- A compound gear for the small gearboxes of a cleaning robot. It takes the drive from one gear and passes it on, slower, to the output gear.
- Heights are from the motor's mounting face.
- Turns on a fixed steel pin, 2 mm in diameter, between a boss at 5.05 mm and another at 12.5 mm.
- Driven by a nylon pinion: module 0.6, 12 teeth, profile shift +0.3, 17.4 mm away, teeth from 4.7 to 8.35 mm.
- Drives a nylon gear of module 0.8 with teeth from 8.7 to 12.2 mm: 42 teeth at 21.6 mm in the wheel drives, 30 teeth at 16.8 mm in the brush drive.
- Reduction from the driving pinion: 3.83.
- Worst load: 0.5 N m at the 42-tooth output, in stall. Speed up to about 420 rpm.
- Greased, in a closed case.
- Three in each robot, 600,000 a year.

A ratio of 3.83 from 12 teeth calls for 46, at module 0.6. The second row has 12 teeth at module 0.8, since it has to fit both outputs. Its +0.3 profile shift thickens the roots of so small a pinion.

In stall its teeth carry 500 / 16.8 = 30 N. Over 3.5 mm of face, with a form factor of about 0.3, that is 36 MPa at the root. Acetal takes this, and it runs well on steel and against the nylon of both mates.

Both rows are moulded in one piece, which keeps them concentric and needs no joint. The large row is 3 mm thick, with a 0.7 mm recess in its face. The bore is 2.15 mm, free on the pin, with a chamfered mouth for assembly. The gear is 7.15 mm long in a room of 7.45, so it floats 0.3 mm.

The part in CadQuery (millimetres):

```python
"""Second gear."""

import math
import cadquery as cq

LEAD_IN = 0.3
WHEEL = (0.6, 46, 12)  # module, teeth, teeth of the mate
PINION = (0.8, 12, 42)
LOW, HIGH = (5.2, 8.2), (8.7, 12.2)  # the wheels' faces above the motor's
GEAR_PIN = 2
GEAR_PLAY = 0.15


def tooth_shift(teeth, mate):
    return 0.3 if teeth < 17 else -0.3 if mate < 17 else 0


def tip_radius(module, teeth, mate):
    return module * (teeth / 2 + 1 + tooth_shift(teeth, mate))


def involute(module, teeth, mate, z):
    """A 20 degree spur gear with 0.16 module of backlash in the pair, its first tooth on +x."""
    shift, pitch, alpha = tooth_shift(teeth, mate), module * teeth / 2, math.radians(20)
    base, tip, root = pitch * math.cos(alpha), tip_radius(module, teeth, mate), pitch - (1.25 - shift) * module
    middle = (base + tip) / 2

    def inv(a):
        return math.tan(a) - a

    def half(r):
        return (math.pi / 2 + 2 * shift * math.tan(alpha) - 0.08) / teeth + inv(alpha) - inv(math.acos(min(1, base / r)))

    def at(k, side, r):
        a = 2 * math.pi * k / teeth + side * half(r)
        return r * math.cos(a), r * math.sin(a)

    outline = cq.Workplane("XY", origin=(0, 0, z)).moveTo(*at(0, -1, root))
    for k in range(teeth):
        if k > 0:
            outline = outline.lineTo(*at(k, -1, root))
        outline = (
            outline.lineTo(*at(k, -1, base))
            .threePointArc(at(k, -1, middle), at(k, -1, tip))
            .lineTo(*at(k, 1, tip))
            .threePointArc(at(k, 1, middle), at(k, 1, base))
            .lineTo(*at(k, 1, root))
        )
    return outline.close()


wheel = involute(*WHEEL, LOW[0]).extrude(LOW[1] - LOW[0])
pinion = involute(*PINION, LOW[1]).extrude(HIGH[1] + 0.15 - LOW[1])
recess = cq.Workplane("XY", origin=(0, 0, LOW[0])).circle(tip_radius(*WHEEL) - 3).circle(3).extrude(0.7)
bore = GEAR_PIN + GEAR_PLAY

result = (
    wheel.union(pinion)
    .cut(recess)
    .faces("<Z")
    .workplane(origin=(0, 0, LOW[0]))
    .cskHole(bore, bore + 2 * LEAD_IN, 90)
)
```
